This piece carries a planetary gearbox on its machine, holds both output bearings and provides the fixed ring gear. Distances run from the output flange face toward the motor.

- Machine: 80 H7 recess, at least 8 deep; four M6 screws on a 100 circle, 10 mm heads behind the flange; 90 square limit.
- Front bearing 30 x 55 x 13: gear-side face at 16.5. Rear bearing 55 x 80 x 13: gear-side face at 50.5. Outer rings push toward each other.
- Planets: left-hand, 36 teeth, normal module 0.7, 20°, helix 10°, 18 wide, centred at 34 on radius 21.32. Ring: 96 teeth.
- Carrier: 65 diameter from 19.5 to 50, entering from the motor side.
- Seal 55 x 70 x 8, from the output down to 2.5.
- Rear housing: meets at 49.5; 85 bore to 63.65; four M5 screws on a 92.5 circle, 31° off the flats' centre lines; O-ring 80 x 1.5.
- Peaks: 160 Nm on the ring, 9 kN front, 4.2 kN rear, 3.6 kN axial. Coolant splash.
- 2,000 a year.

Ring teeth and both bearing seats must share one axis, so they are cut in one piece of 42CrMo4. It is turned and milled from a sawn blank. The teeth are then shaped and nitrided, the seats ground, and the unground outside nickel plated.

Bores of 71.5 mm at both ends clear the 70 mm tooth roots, so the cutter runs out. The ring's 66.8 mm bore passes the 65 mm carrier. Teeth 19 wide overrun the planets by 0.5 at each end, less a 1 mm lead-in at the motor end.

The outer rings rest on shoulders 3 mm high at the front and 4.25 mm at the rear. A thin skirt, 85 outside, holds the rear bearing over 12 of its 13 mm and centres the rear housing. It ends 1.15 mm short of that housing's floor, which squeezes the 1.5 mm O-ring by 23%.

Corner recesses clear the 10 mm screw heads by 0.6 mm and leave 9.4 mm of steel outside the tooth roots.

CAD program (CadQuery, mm):

```python
"""Main housing. Output flange and ring gear in one. Its skirt seats the rear bearing and centres the rear housing.

Heights (z) count from the gearbox's motor face up toward the output; the output flange face is at z = 107.
"""

from math import acos, cos, hypot, pi, radians, sin, tan
import cadquery as cq

FRAME = 90
CORNER_D = 118
BODY_D = 105.5
RECESS_AT, RECESS_R = 29.5, 6.5  # corner recesses for the mounting bolts
SEAM = 57.5
FLANGE_UNDER = 98.5
FLANGE_TOP = 107
PILOT_TOP = 115
EDGE = 0.5
LEAD_IN = 1
GROUND_SLIP = 0.02
GAP = 0.5
PILOT_D = 80
MOUNT_CIRCLE, MOUNT_D = 100, 6.6
MODULE, PRESSURE_ANGLE, HELIX, THINNING = 0.7, 20, 10, 0.006
RING_TEETH = 96
GEAR_Z = 73
RING_W = 19
FACE_MODULE = MODULE / cos(radians(HELIX))
RING_BORE = FACE_MODULE * RING_TEETH - 2 * MODULE
RING_UNDER, RING_TOP = GEAR_Z - RING_W / 2, GEAR_Z + RING_W / 2
FRONT_D = 55
FRONT_W = 13
FRONT_Z = 90.5
REAR_D = 80
REAR_W = 13
REAR_Z = 43.5
OUT_SEAL_D = 70
OUT_SEAL_Z = 104.5
FRONT_TOP = FRONT_Z + FRONT_W
REAR_TOP = REAR_Z + REAR_W
SKIRT_D, SKIRT_Z = 85, 44.5
RUNOUT_D, FRONT_SHOULDER_D, OUT_SEAL_STOP_D = 71.5, 49, 62
SCREW = 5
SCREW_DEPTH = 12
BODY_CIRCLE = 92.5
BODY_SCREW_ANGLE = 31
PITCH = {3: 0.5, 4: 0.7, 5: 0.8, 6: 1, 8: 1.25, 10: 1.5}
TAP_DRILL = {3: 2.5, 4: 3.3, 5: 4.2, 6: 5, 8: 6.8, 10: 8.5}
DRILL_POINT = 140
CAGE_TOP = 87.5


def round_step(d, z0, z1):
    """A turned diameter between two heights."""
    return cq.Workplane("XY", origin=(0, 0, z0)).circle(d / 2).extrude(z1 - z0)


def break_rims(part, size, *rims):
    """Chamfers the circular edges given as (diameter, height)."""

    def on_rim(e):
        return e.geomType() == "CIRCLE" and any(
            abs(2 * e.radius() - d) < 0.1 and (e.Center() - cq.Vector(0, 0, z)).Length < 0.01 for d, z in rims
        )

    return part.edges().filter(on_rim).chamfer(size)


def drilled_depth(thread, depth):
    return depth + 3 * PITCH[thread]


def point_length(d):
    return d / 2 / tan(radians(DRILL_POINT / 2))


def tapped_hole(thread, depth):
    """The room of a blind tapped hole, from z = 0 up."""
    core, floor = TAP_DRILL[thread], drilled_depth(thread, depth)
    return (
        cq.Workplane("XZ")
        .polyline([(0, 0), (0, floor + point_length(core)), (core / 2, floor), (core / 2, depth), (thread / 2, depth), (thread / 2, 0)])
        .close()
        .revolve(360, (0, 0, 0), (0, 1, 0))
    )


def flange_block():
    return (
        cq.Workplane("XY", origin=(0, 0, FLANGE_UNDER))
        .rect(FRAME, FRAME)
        .extrude(FLANGE_TOP - FLANGE_UNDER)
        .intersect(round_step(CORNER_D, FLANGE_UNDER, FLANGE_TOP))
    )


def body_block():
    base = cq.Workplane("XY", origin=(0, 0, SEAM))
    height = FLANGE_UNDER - SEAM
    recesses = (
        base.rarray(FRAME, FRAME, 2, 2)
        .rect(FRAME - 2 * RECESS_AT, FRAME - 2 * RECESS_AT)
        .extrude(height)
        .edges("|Z")
        .fillet(RECESS_R)
    )
    return (
        cq.Workplane("XY", origin=(0, 0, SEAM))
        .rect(FRAME, FRAME)
        .extrude(height)
        .intersect(round_step(BODY_D, SEAM, FLANGE_UNDER))
        .cut(recesses)
    )


def lead(teeth):
    """The length in which a gear's helix makes one turn."""
    return pi * FACE_MODULE * teeth / tan(radians(HELIX))


def helical_gear(teeth, width, hand, phase=0, addendum=1, dedendum=1.25, thinning=THINNING):
    """An involute gear centred on the origin; at mid-face a tooth stands phase pitches from +x."""
    pitch_r = FACE_MODULE * teeth / 2
    base_r = pitch_r / hypot(1, tan(radians(PRESSURE_ANGLE)) / cos(radians(HELIX)))
    root_r, tip_r = pitch_r - dedendum * MODULE, pitch_r + addendum * MODULE
    twist = hand * 360 * width / lead(teeth)

    def involute(r):
        angle = acos(min(1, base_r / r))
        return tan(angle) - angle

    def polar(r, angle):
        return (r * cos(angle), r * sin(angle))

    def middle(tooth):
        return 2 * pi * (tooth + phase) / teeth - radians(twist / 2)

    def flank(tooth, side):
        half = (pi * FACE_MODULE / 2 - thinning) / (2 * pitch_r) + involute(pitch_r)
        radii = [root_r + (tip_r - root_r) * k / 7 for k in range(8)]
        return [polar(r, middle(tooth) + side * (half - involute(r))) for r in radii]

    section = cq.Workplane("XY", origin=(0, 0, -width / 2)).moveTo(*flank(0, -1)[0])
    for tooth in range(teeth):
        rising, falling = flank(tooth, -1), flank(tooth, 1)
        section = (
            section.spline(rising[1:], includeCurrent=True)
            .threePointArc(polar(tip_r, middle(tooth)), falling[-1])
            .spline(falling[-2::-1], includeCurrent=True)
            .threePointArc(polar(root_r, middle(tooth + 0.5)), flank(tooth + 1, -1)[0])
        )
    return section.close().twistExtrude(width, twist)


tooth_gaps = helical_gear(RING_TEETH, RING_W + 2 * GAP, -1, phase=0.5, addendum=1.25, dedendum=1.1, thinning=-THINNING)
mount_holes = (
    cq.Workplane("XY", origin=(0, 0, FLANGE_UNDER))
    .polarArray(MOUNT_CIRCLE / 2, 45, 360, 4)
    .circle(MOUNT_D / 2)
    .extrude(FLANGE_TOP - FLANGE_UNDER)
)
screw_hole = tapped_hole(SCREW, SCREW_DEPTH).val()
body_screws = (
    cq.Workplane("XY", origin=(0, 0, SEAM))
    .polarArray(BODY_CIRCLE / 2, BODY_SCREW_ANGLE, 360, 4)
    .eachpoint(lambda place: screw_hole.moved(place), useLocalCoordinates=True)
)

housing = (
    body_block()
    .union(flange_block())
    .union(round_step(PILOT_D - GROUND_SLIP, FLANGE_TOP, PILOT_TOP))
    .union(round_step(SKIRT_D - GROUND_SLIP, SKIRT_Z, SEAM))
    .cut(round_step(REAR_D, SKIRT_Z, REAR_TOP))
    .cut(round_step(RUNOUT_D, REAR_TOP, RING_UNDER))
    .cut(round_step(RING_BORE, RING_UNDER, RING_TOP))
    .cut(round_step(RUNOUT_D, RING_TOP, CAGE_TOP + GAP))
    .cut(round_step(FRONT_SHOULDER_D, CAGE_TOP + GAP, FRONT_Z))
    .cut(round_step(FRONT_D, FRONT_Z, FRONT_TOP))
    .cut(round_step(OUT_SEAL_STOP_D, FRONT_TOP, OUT_SEAL_Z))
    .cut(round_step(OUT_SEAL_D, OUT_SEAL_Z, PILOT_TOP))
)
housing = break_rims(housing, EDGE, (PILOT_D, PILOT_TOP), (OUT_SEAL_D, PILOT_TOP), (FRONT_D, FRONT_TOP))
housing = break_rims(housing, LEAD_IN, (RING_BORE, RING_UNDER))

result = housing.cut(mount_holes).cut(body_screws).cut(tooth_gaps.translate((0, 0, GEAR_Z)))
```
